Four rollers on swinging cranks lift the deck frame, and each needs a track on the frame to run in.

Take the lowered roller's centre as datum, with x toward the tail. The roller is 32 mm in diameter. Relative to the frame it moves 7.5 mm toward +x at half stroke and back again. The frame's side rail is a 10 mm steel flat, from 74 to 129 mm above the datum. The track lies against its outer face, where the roller covers the next 10 mm; the crank begins 3 mm further out. The crank also has an upper arm, which comes nearest when the frame is lowered: its round end, 16 mm in radius, is then centred 17.8 mm toward −x and 104.5 mm above the datum.

Each roller lifts with 1.3 kN at full payload and 2 kN if the relief valve opens. The frame must not jump off the rollers. It is set in place after the rollers are mounted, and all four must bear evenly. When lowered, it stands on rest pads of its own. We need 200 a year.

Even bearing comes from fitting each track to its roller. I make it a fork, open toward −x, that slides over the mounted roller, is set down on it and is then screwed to the rail. The lower prong keeps the frame from lifting off.

The slot is 32.2 mm high and leaves about 4 mm beyond the roller's furthest point. The plate is 10 mm thick, as wide as the room allows. At 1.3 kN the roller's line contact reaches about 540 N/mm². S235 starts to yield under such contact near 390, S355 near 590, so it is S355. The rare 2 kN may leave a faint mark.

Two M10 screws sit 50 mm apart. Their heads, 16 mm across and 10 mm high, reach into the crank's plane but stay almost 9 mm clear of its upper arm. The nearer one takes 1.27 × 2 = 2.5 kN, against about 3.7 kN of friction from 25 kN of preload.

The outline is laser-cut. The slot is then milled, because the roller runs on it.

CAD program (CadQuery, mm):

```python
"""Roller track. A fork: with the frame on its rest pads it is slid over its roller, set down on it and screwed to the rail, so that all four bear.

The origin is the middle of the roller's travel in the slot, 3.75 mm toward +x from the lowered roller's centre; y points up."""

from math import asin, cos, degrees, radians, sin
import cadquery as cq

CLEAR = {3: 3.4, 4: 4.5, 5: 5.5, 6: 6.6, 8: 9, 10: 11}  # ISO 273


def polar(r, angle):
    return r * cos(radians(angle)), r * sin(radians(angle))


def grid(us, vs):
    return [(u, v) for u in us for v in vs]


STROKE = 76
ARM = 100
SWING = degrees(asin(STROKE / 2 / ARM))
SHAFT_Z = 225
ROLLER_D = 32
ROLLER = polar(ARM, -SWING)
DECK_Z = 327
DECK_T = 3
STRIP = (85, 1330, 8)
COVER_Z = DECK_Z - STRIP[2]
FRAME_Z = COVER_Z - DECK_T
RAIL_T = 10


def plate(corners, thickness):
    """An outline of corners (u, v, radius)."""
    body = cq.Workplane("XY").polyline([corner[:2] for corner in corners]).close().extrude(thickness)
    for u, v, r in corners:
        body = body.edges(cq.selectors.NearestToPointSelector((u, v, thickness / 2))).fillet(r)
    return body


ROLLER_Z, ROLLER_SLOT, TRACK_MOUTH = SHAFT_Z + ROLLER[1], (ROLLER_D + 16, ROLLER_D + 0.2), -18
TRACK_SCREWS = grid((10, 60), [FRAME_Z - 16 - ROLLER_Z])

top = FRAME_Z - 1 - ROLLER_Z
track = plate([(TRACK_MOUTH, -32, 4), (38, -32, 20), (38, 30, 30), (74, top - 30, 10), (74, top, 6), (TRACK_MOUTH, top, 6)], RAIL_T)

slot = (
    cq.Workplane("XY")
    .slot2D(*ROLLER_SLOT)
    .extrude(RAIL_T)
    .union(cq.Workplane("XY").center(-ROLLER_SLOT[0] / 2, 0).rect(*ROLLER_SLOT).extrude(RAIL_T))
)
screws = cq.Workplane("XY").pushPoints(TRACK_SCREWS).circle(CLEAR[10] / 2).extrude(RAIL_T)

result = track.cut(slot).cut(screws)
```
